The last gear of a toy's neck drive must turn a crank, yet slip when a child or colleague grabs the head. It sits loose on the crank's shaft, on top of a hub fixed to that shaft. Heights run from the hub's face.

- Shaft: 2 mm, upright.
- Hub: acetal, 6.4 mm across, with four radial ridges, 0.35 mm high, 1.4 mm wide at the foot and 0.2 mm at the crest, from 1.9 to 3 mm radius.
- Spring: 3.6 mm outside diameter, pressing down on the gear with about 2 N.
- Driving pinion: 8 teeth, module 0.4, shifted +0.4 module, nylon, 8 mm from the shaft, up to height 1.6 mm. Ratio 4 to 1.
- Ceiling at 2.1 mm.
- 31 rpm, 3 mN m running; it should slip at about 7 mN m, either way round.
- 50,000 a year.

A ratio of 4 to 1 asks for 32 teeth of module 0.4, shifted by −0.4 module to suit the pinion. I mould the gear in acetal, which pairs well with a nylon pinion. With the acetal hub it makes a poorer pair, which wears faster and may squeak, but the clutch slips only when someone grabs the head.

The underside has four grooves shaped like the hub's ridges and 0.1 mm longer at each end. Their flanks slope at 30°, the same on both sides, so the gear climbs out whichever way round the head forces the crank. The torque at which it does so depends on friction and has to be measured. Where the head leans furthest, to either side, the crank is at a dead point: the head can't turn it there, the clutch doesn't slip, and the shaft has to bear the hand's force.

To slip, the gear rises 0.35 mm against its spring. At 1.5 mm wide it then reaches 1.85 mm, still under the ceiling, and 1.25 mm of its width stays in mesh. At 7 mN m the teeth carry 1.1 N.

The bore is 2.1 mm, free to turn and slide on the shaft. The top is flat for the spring.

The model, in FreeCAD:

```python
"""Output gear."""

from math import acos, cos, degrees, pi, radians, sin, tan

import FreeCAD as App
import Part
from FreeCAD import Vector

RUN_PLAY = 0.1
OUTPUT_MODULE = 0.4
PRESSURE_ANGLE = 20
TOOTH_THINNING = 0.03
NECK_GEAR_TEETH = 32
NECK_SHIFT = 0.4
GEAR_WIDE = 1.5


def polar(centre, radius, angle):
    return Vector(centre[0] + radius * cos(radians(angle)), centre[1] + radius * sin(radians(angle)), 0)


DETENTS, DETENT_HIGH, DETENT_WIDE, DETENT_R = 4, 0.35, 1.4, (1.9, 3)  # with the spring, the clutch lets go at about 7 mN m
STEM_D = 2


def teeth(module, count, shift=0):
    """Involute teeth; the first points along +x."""
    pitch = module * count / 2
    base = pitch * cos(radians(PRESSURE_ANGLE))
    root, tip = pitch + module * (shift - 1.25), pitch + module * (shift + (0.85 if shift > 0 else 1))
    involute = lambda r: tan(acos(base / r)) - acos(base / r)
    thick = module * (pi / 2 + 2 * shift * tan(radians(PRESSURE_ANGLE))) - TOOTH_THINNING
    half = lambda r: degrees(thick / (2 * pitch) + involute(pitch) - involute(max(r, base)))
    start = max(base, root + 0.02)
    middle = (2 * start + tip) / 3
    edges = []
    for k in range(count):
        flank = lambda r, side, k=k: polar((0, 0), r, 360 * k / count + side * half(r))
        edges += [
            Part.LineSegment(flank(root, -1), flank(start, -1)).toShape(),
            Part.Arc(flank(start, -1), flank(middle, -1), flank(tip, -1)).toShape(),
            Part.LineSegment(flank(tip, -1), flank(tip, 1)).toShape(),
            Part.Arc(flank(tip, 1), flank(middle, 1), flank(start, 1)).toShape(),
            Part.LineSegment(flank(start, 1), flank(root, 1)).toShape(),
            Part.LineSegment(flank(root, 1), flank(root, -1, k + 1)).toShape(),
        ]
    return Part.Face(Part.Wire(edges))


def detents(z, play=0):
    """Radial ridges of the slip clutch, standing on z."""
    x = DETENT_R[0] - play
    corners = [(-DETENT_WIDE / 2, z), (DETENT_WIDE / 2, z), (0.1, z + DETENT_HIGH), (-0.1, z + DETENT_HIGH)]
    outline = Part.makePolygon([Vector(x, *corner) for corner in [*corners, corners[0]]])
    ridge = Part.Face(outline).extrude(Vector(DETENT_R[1] + play - x, 0, 0))
    return [ridge.rotated(Vector(0, 0, 0), Vector(0, 0, 1), 360 * k / DETENTS) for k in range(DETENTS)]


gear = teeth(OUTPUT_MODULE, NECK_GEAR_TEETH, -NECK_SHIFT).extrude(Vector(0, 0, GEAR_WIDE))
gear = gear.cut(Part.makeCylinder((STEM_D + RUN_PLAY) / 2, GEAR_WIDE))
gear = gear.cut(detents(0, RUN_PLAY))

result = gear
Part.show(result)
```
